At the front of a small drone a 3 mm round LED has to shine out through the body wall, so the pilot can see which way the drone points. Taking the lens's back face as zero and measuring forward, the LED's round body reaches in 0.6 mm and its domed tip 2.1 mm; the lens shows through a 5.6 mm hole in a wall whose outer face is at 2.6 mm and whose inner face is at about 1.1 mm beside the hole. That wall is split level with the LED's axis, two posts stand just behind the back face 3.1 mm to either side, and no screw or glue is wanted for the 200,000 lenses a year.

Clear polycarbonate passes the light and stands knocks on the nose. A polished cavity gives the optical surface directly, with the flat back face as the parting line. With straight sides on the barrel, the ears and the hollow, the lens could scuff or stick in the cavity. So they have 1° of draft: the barrel and ears narrow toward the front, which takes 0.05 mm off the barrel's radius there, and the hollow's straight part widens toward the back.

The barrel is 5.4 mm across at the back and 5.3 mm at the front, which leaves it 0.12 to 0.15 mm clear all round in the hole. It runs 2.6 mm forward to the wall's outer face and ends in a 0.9 mm bulge. A hollow 3.3 mm across follows the LED with 0.15 mm of room, which leaves 1.25 mm of plastic in front of it.

Two ears make the back 7.6 mm wide, so the lens can't leave through the hole. They are 1 mm thick and fit between the wall and the two posts. Closing the split wall traps them.

The model, in CadQuery:

```python
"""Nose lens. Along z from its back face; the LED's nose lies in the hollow."""

import math

import cadquery as cq

SLOPE = 0.0175  # 1° of draft
LEAD_IN = 0.3
LENS_R = 2.7
LENS_L = 2.6
LENS_BULGE = 0.9
EAR_SPAN, EAR_W, EAR_T = 7.6, 2, 1
EAR_L = 1.8  # each ear starts inside the barrel's wall, clear of the hollow
LED_D = 3
LED_IN, LED_PLAY = 0.6, 0.15  # how far its round body reaches into the lens, and its room there

hollow = LED_D / 2 + LED_PLAY
front = LENS_R - SLOPE * LENS_L  # the barrel's radius where the bulge begins
bulge_r = (front**2 + LENS_BULGE**2) / (2 * LENS_BULGE)
half = math.asin(front / bulge_r) / 2  # from the axis to the middle of the bulge's arc

ear_back, ear_front = (
    cq.Sketch()
    .rect(EAR_L - 2 * SLOPE * z, EAR_W - 2 * SLOPE * z)
    .vertices()
    .fillet(LEAD_IN)
    .reset()
    for z in (0, EAR_T)
)
ear = (
    cq.Workplane("XY")
    .placeSketch(ear_back, ear_front.moved(cq.Location(cq.Vector(0, 0, EAR_T))))
    .loft(ruled=True)
    .translate(((EAR_SPAN - EAR_L) / 2, 0, 0))
)

lens = (
    cq.Workplane("XZ")
    .moveTo(hollow, LED_IN)
    .lineTo(hollow + SLOPE * LED_IN, 0)
    .lineTo(LENS_R, 0)
    .lineTo(front, LENS_L)
    .threePointArc(
        (bulge_r * math.sin(half), LENS_L + LENS_BULGE - bulge_r * (1 - math.cos(half))),
        (0, LENS_L + LENS_BULGE),
    )
    .lineTo(0, LED_IN + hollow)
    .threePointArc(
        (hollow * math.sqrt(0.5), LED_IN + hollow * math.sqrt(0.5)),
        (hollow, LED_IN),
    )
    .close()
    .revolve(360, (0, 0, 0), (0, 1, 0))
    .union(ear)
    .union(ear.rotate((0, 0, 0), (0, 0, 1), 180))
)

result = lens
```
